Each finger of a powered hand is mounted through one of these. Origin on the knuckle's spindle, x toward the fingertip, z to the back of the hand. The spindle is 3 mm. The finger's two lugs are 12.5 mm across overall; behind them its case is 9 mm wide and swings from 7 to 97°.

A toothed sector on the spindle must not turn. It has a flat foot at z = -4.4 and a heel at x = -1 that faces backward. A 2 mm stop pin passes at (-2.7, -2.7), and a 2 mm cord pin sits in each side at (5.6, 6.6).

The hand's frame lies over the rear at z = 0, from x = -14.5 back, with a slot 7.06 mm wide and 1 mm deep and an M2.5 thread at x = -19.5. Behind x = -8 the palm cover closes round the block's belly and tail from below, with its inside at z = -5.9. A knuckle cover, 15.7 mm wide inside, slips over the fork. The finger motor's two leads run back over the knuckle at y = -5.3, between the case and one cheek. Fingers stand 19 mm apart. At rest a finger may see 5.15 N m. We need 1,200 a year.

The block must hold the sector still under 5.15 N m and fit a 19 mm pitch. It is milled from 7075-T6 and anodised, 15.6 mm wide.

The front is a fork with a 12.6 mm gap, 0.05 mm a side more than the lugs. Its cheeks are 1.5 mm thick there. Behind the lugs and below z = -0.2 only the 9 mm case has to pass, so there the cheeks grow to 3 mm and carry the floor. Above that they stay 1.5 mm thick, which leaves the leads 1.8 mm beside the case.

The sector is held by shape. Its foot lies on the floor, and its heel meets the end of a 6 mm tongue with 0.02 mm of play, so torque either way goes into the block. Slots beside the tongue let the finger's walls through; their roots are the weak place, and want a load test.

A 7 mm land locates the block in the frame's slot. The shoulders beside it stay 0.2 mm clear, so the land seats first. One screw from below holds it.

The part in CadQuery (millimetres):

```python
"""Knuckle block."""

import math

import cadquery as cq

HEEL_X, HEEL_CORNER, HEEL_PLAY = -1, 0.5, 0.02
STOP_D = 2
STOP_R = 3.8
STOP_ANGLE = 225
PRESS = 0.02
SPINDLE_D = 3
BLOCK_HALF, BLOCK_ROOM, BLOCK_FLOOR, BLOCK_BACK, BLOCK_TAIL = 7.8, 6.3, -4.4, -13.8, -25
BLOCK_SCREW_X = -19.5
BLOCK_UNDER = -4
LAND_HALF = 3.5
LAND_TOP = 1
TONGUE_HALF = 3
TONGUE_ROOT = -4.2
HAUNCH_ROOM, HAUNCH_TOP, FLOOR_R = 4.75, -0.2, 0.5  # behind the lugs the cheeks are thick up to HAUNCH_TOP: they carry the floor, and run on under the hand's frame
BLOCK = [(BLOCK_TAIL, BLOCK_UNDER, 0.8), (-16.2, BLOCK_UNDER, 3.1), (-14.2, -5.4, 1), (-7.9, -5.4, 3.1), (-6.4, -6.4, 1), (2, -6.4, 2.5), (3.2, -1.2, 4.5), (8.6, 5.2, 2), (7.2, 9, 2), (2, 9, 2), (-11, LAND_TOP, 4.5), (BLOCK_TAIL, LAND_TOP, 1.6)]
BLOCK_BEVEL_Z, TAIL_TAPER = -4, (-17, 5)  # the palm cover closes round the bevelled belly and the narrowed tail
TENDON_PIN_AT = (5.6, 6.6)
TENDON_PIN_D = 2

STOP_AT = (
    STOP_R * math.cos(math.radians(STOP_ANGLE)),
    STOP_R * math.sin(math.radians(STOP_ANGLE)),
)


def outline(corners):
    """A polygon whose corners are rounded by the radius they name."""
    points = [c[:2] for c in corners]
    s = cq.Sketch().polygon(points + points[:1])
    for a, b, radius in corners:
        s = s.reset().vertices(cq.selectors.NearestToPointSelector((a, b, 0))).fillet(radius)
    return s.reset()


def slab(x0, x1, y0, y1, z0, z1):
    return cq.Workplane("XY", origin=(x0, y0, z0)).box(x1 - x0, y1 - y0, z1 - z0, centered=False)


def fork_room(back, half, corner, foot):
    room = slab(back, 15, -half, half, BLOCK_FLOOR, 10).edges("|Z").fillet(corner)
    return room.faces("<Z").edges().fillet(foot)


def forked_block(side, fork, root, screw, ledge):
    body = cq.Workplane("XZ").placeSketch(outline(side)).extrude(BLOCK_HALF, both=True)
    body = body.cut(fork)  # the sector's foot lies on its floor
    end, edge = HEEL_X - HEEL_PLAY, 0.8 * HEEL_CORNER
    heel = (
        cq.Workplane("XZ")
        .polyline([(end, -8), (15, -8), (15, BLOCK_FLOOR), (end - edge, BLOCK_FLOOR), (end, BLOCK_FLOOR - edge)])
        .close()
        .extrude(BLOCK_ROOM, both=True)
    )
    body = body.cut(heel)  # the heel bears on the tongue's end
    wall = slab(root, 15, TONGUE_HALF, BLOCK_ROOM, -8, ledge).edges("|Z").fillet(1.55)
    body = body.cut(wall).cut(wall.mirror("XZ"))  # the walls of the finger's case swing through
    shoulder = slab(BLOCK_TAIL - 1, -11, LAND_HALF, 9, ledge, 10)
    body = body.cut(shoulder).cut(shoulder.mirror("XZ"))  # beside the locating land
    body = body.cut(cq.Workplane("XY", origin=(screw, 0, -8)).circle(2.7 / 2).extrude(10))
    body = body.cut(cq.Workplane("XZ").circle((SPINDLE_D - PRESS) / 2).extrude(9, both=True))
    return body.cut(cq.Workplane("XZ").moveTo(*STOP_AT).circle(STOP_D / 2).extrude(9, both=True))


def belly():
    """A finger's block across its bevelled edges."""
    half, z = BLOCK_HALF, BLOCK_BEVEL_Z
    return (
        cq.Workplane("YZ", origin=(BLOCK_TAIL, 0, 0))
        .polyline([(-half, 10), (-half, z), (3 - half, z - 3), (half - 3, z - 3), (half, z), (half, 10)])
        .close()
        .extrude(15 - BLOCK_TAIL)
    )


x, half = TAIL_TAPER
body = forked_block(BLOCK, fork_room(BLOCK_BACK, HAUNCH_ROOM, 1.55, FLOOR_R), TONGUE_ROOT, BLOCK_SCREW_X, HAUNCH_TOP)
leads = slab(BLOCK_BACK, 15, -BLOCK_ROOM, BLOCK_ROOM, HAUNCH_TOP, 10).edges("|Z").fillet(2.1)
body = body.cut(leads)  # the leads pass over the haunches
body = body.cut(cq.Workplane("XZ").moveTo(*TENDON_PIN_AT).circle(TENDON_PIN_D / 2).extrude(9, both=True))
body = body.intersect(belly())
taper = (
    cq.Workplane("XY", origin=(0, 0, -8))
    .polyline([(x, BLOCK_HALF), (BLOCK_TAIL, BLOCK_HALF), (BLOCK_TAIL, half)])
    .close()
    .extrude(8)
)
body = body.cut(taper).cut(taper.mirror("XZ"))

result = body
```
